Mounting a surge protector base on its rail must also earth it. This part makes that contact. Datum: rail centre and rail face, z up, mm.
- Rail: 35 over the lips, 1 or 1.5 thick, trough 27 wide between them. The base hooks on at -x and swings down at +x.
- Grip both lips, metal to metal, with at least 20 N, none of it borne by plastic.
- Plastic floor from z 0 to 2, with a slot 1.1 wide from x -20.9 to 23.5. Pockets above it reach x -22.6 and 25.2, and this part hangs in them.
- Circuit board: underside at z 6.
- A copper strap, 1.6 x 0.3, is soldered on at x 0, its underside at z 3.4.
- Cabinet plate at z -7.5.
- Surge: 10 kA, 8/20 µs, to the rail.
- Yearly need: 100,000.

The slot allows only a thin upright sheet, so I blank a flat bow from 0.8 mm spring strip and let the rail spread it. No bends are needed. It is tin plated for contact and solder, then baked.

Each jaw has a shoulder that sits on the lip and a face slanted at 20° that wedges beneath it, so the grip closes through steel. On 1 mm lips the rail opens the jaws by 0.75 mm. The bow is 1.55 mm deep over most of its length and 6.1 mm above the grip, which gives about 29 N and 550 MPa in bending. A 1.5 mm lip opens it by 1.1 mm but bears 0.5 mm lower, on a longer lever, so the force rises by about a quarter, to 37 N, and the stress by over a third, to about 755 MPa.

The jaw at -x ends in a hook, the one at +x in a sloping claw that snaps over. Ears 2.4 mm long rest in the pockets. A 2 x 1 mm eye takes the strap, and the bow is deeper there.

The part in OpenSCAD (millimetres):

```openscad
// Earth foot.

$fn = 96;

FLOOR = 2;
PLAY = 0.1;
RAIL_W = 35;
RAIL_T = 1;
RECESS_X = 17.7;
BOARD_Z = 6;
EARTH_T = 0.8;
EARTH_ENDS = [-20.1, 22.7];
// the rail spreads the jaws by EARTH_GRIP, with 30 N
EARTH_GRIP = 0.75;
JAW_SLANT = 20;
JAW_DEEP = 1.9;
BOW_TOP = BOARD_Z - PLAY;
EAR_L = 2.4;
BOW = [[2, 1.8, 1.1], [4.5, 1.55, 8], [16, 1.55, 8], [19.7, 1.95, 1.2]];  // x, depth, radius
EYE = [2, 1];
EYE_R = 0.2;
EYE_Z = 3.4;

// Profile corners: x, z, radius
JAW = concat(
    [[2, EYE_Z - 1, 0.5]],
    [for (b = BOW) [b[0], BOW_TOP - b[1], b[2]]],
    [[15.4, 0, 0.4]],
    [for (z = [0, -JAW_DEEP])
        [(RAIL_W - EARTH_GRIP) / 2 + (z + RAIL_T) * tan(JAW_SLANT), z, 0.3]]
);
EARTH_CLAW = [[17.9, -4, 3], [20, -5.7, 3], [EARTH_ENDS[1], -6.1, 0.4]];
EARTH_HOOK = [[15.2, -2.2, 0.4], [14.8, -3.2, 0.8], [17.8, -5.6, 2], [-EARTH_ENDS[0], -5.2, 0.4]];

// One half of the profile, from the eye round to the top
function half(nose, end) = concat(JAW, nose, [
    [end, FLOOR, 0.4],
    [end + EAR_L - 0.6, FLOOR, 0.4],
    [end + EAR_L, BOW_TOP - 1.1, 0.4],
    [RECESS_X, BOW_TOP, 3]
]);

function mirrored(points) =
    [for (i = [len(points) - 1 : -1 : 0]) [-points[i][0], points[i][1], points[i][2]]];

EARTH = concat(half(EARTH_CLAW, EARTH_ENDS[1]), mirrored(half(EARTH_HOOK, -EARTH_ENDS[0])));

function xy(p) = [p[0], p[1]];
function unit(v) = v / norm(v);

// Arc of radius r that rounds corner p between its neighbours a and b
function corner(a, p, b, r) =
    let (
        u = unit(a - p),
        v = unit(b - p),
        h = acos(u * v) / 2,
        c = p + unit(u + v) * r / sin(h),
        start = p + u * r / tan(h) - c,
        from = atan2(start[1], start[0]),
        sweep = (cross(-u, v) > 0 ? 1 : -1) * (180 - 2 * h),
        n = max(2, ceil($fn * abs(sweep) / 360))
    )
    [for (i = [0 : n]) c + r * [cos(from + sweep * i / n), sin(from + sweep * i / n)]];

// A polygon; the third number rounds each corner.
module outline(points) {
    n = len(points);
    polygon([
        for (i = [0 : n - 1])
            each corner(xy(points[(i + n - 1) % n]), xy(points[i]),
                        xy(points[(i + 1) % n]), points[i][2])
    ]);
}

module earth() {
    rotate([90, 0, 0])
        linear_extrude(height = EARTH_T, center = true)
            difference() {
                outline(EARTH);
                translate([0, EYE_Z + EYE[1] / 2])  // eye for the strap
                    offset(r = EYE_R)
                        square([EYE[0] - 2 * EYE_R, EYE[1] - 2 * EYE_R], center = true);
            }
}

earth();
```
